The boom of a rock breaker is a welded steel box with a bend in it. Design the plate that closes the box along the outside of that bend.

- It lies on the upper edges of two side plates, whose outer faces are 306 mm apart.
- Those edges run straight for 444 mm, round an arc of 690 radius through 51 degrees, and straight again for 768.
- At both ends it butts against flat 12 mm plates of the same box.
- The lugs of a cylinder that pushes with up to 258 kN, nearly along the plate, are welded on top of the longer straight. The two lugs are 420 long and 30 thick, with 80 between them, and their pin is 113 above the plate.
- Under each end of the lugs a cross rib, 12 thick and 120 deep, is welded to this plate and to both side plates.
- Load: 120 kN m of bending in the box, which is about 565 deep inside at the bend, with shocks from a hammer.
- Needed: 30 a year.

If this plate and its opposite carried all the bending, each would take 120 kN m / 0.577 m = 208 kN. On a section of 326 x 12 that is 53 MPa, low enough for welded seams that see shock all day. The 12 mm also matches the plates it butts against.

The lugs stand between the side plates, where 12 mm alone would be too weak for them, so their load must go through the ribs. The push tips the lugs with 258 kN x 0.113 m = 29 kN m. With the little that the cylinder pushes down, that puts up to about 80 kN on one rib, or 40 kN from each lug, 86 mm from the side plate. The rib bends with 40 kN x 86 mm = 3.4 kN m, which is 120 MPa in its 12 x 120 even without this plate's help. The plate can stay at 12 mm, but only with both ribs in place.

The width of 326 leaves 10 mm outside each side plate, a ledge for the long fillet weld. I laser cut the blank from S355 and roll it. At an inside radius of 690 the outer skin stretches by less than 1%, so it can be rolled cold. The arc and both straights are one piece, which keeps cross seams out of the bend itself.

CAD program (CadQuery, mm):

```python
"""Knee top: the plate over the boom's bend.

The origin is the middle of the pin at the boom's foot, well away from the plate. X runs to the pin at the boom's tip, Y is up and Z runs across the box.
"""

import math
import cadquery as cq

BOOM_L = 4500
FOOT = (0, 0, 100)
TIP = (BOOM_L, 0, 100)
BACK = (1895, 395, 690)
BOOM_T = 12
BOOM_W = 326
TOP_SEAM = 1400
OUTER_SEAM = 1800


def toward(angle):
    return cq.Vector(math.cos(math.radians(angle)), math.sin(math.radians(angle)))


def heading(a, b):
    return math.degrees(math.atan2(b[1] - a[1], b[0] - a[0]))


def tangent(a, b, off=0):
    """Start, end and heading of a belt's run from circle a to circle b, moved outward by off."""
    angle = heading(a, b) + math.degrees(math.asin((a[2] - b[2]) / math.dist(a[:2], b[:2])))
    out = toward(angle - 90)
    return cq.Vector(a[:2]) + out * (a[2] + off), cq.Vector(b[:2]) + out * (b[2] + off), angle


def on_run(a, b, s):
    """The point s along that run; a negative s counts back from its end."""
    start, end, angle = tangent(a, b)
    return ((end if s < 0 else start) + toward(angle) * s).toTuple()


def strap(path, thickness):
    """The section of a plate that is bent over one circle, on its outside."""
    far, bend, low = path
    in_1, in_2, _ = tangent(far, bend)
    in_3, in_4, _ = tangent(bend, low)
    out_1, out_2, _ = tangent(far, bend, thickness)
    out_3, out_4, _ = tangent(bend, low, thickness)
    return (
        cq.Workplane("XY")
        .moveTo(in_1.x, in_1.y)
        .lineTo(in_2.x, in_2.y)
        .tangentArcPoint((in_3.x, in_3.y), relative=False)
        .lineTo(in_4.x, in_4.y)
        .lineTo(out_4.x, out_4.y)
        .lineTo(out_3.x, out_3.y)
        .tangentArcPoint((out_2.x, out_2.y), relative=False)
        .lineTo(out_1.x, out_1.y)
        .close()
    )


def low_top(s):
    return on_run(BACK, FOOT, -s)


def far_top(s):
    return on_run(TIP, BACK, s)


KNEE_TOP = [far_top(OUTER_SEAM), BACK, low_top(TOP_SEAM)]

result = strap(KNEE_TOP, BOOM_T).extrude(BOOM_W / 2, both=True)
```
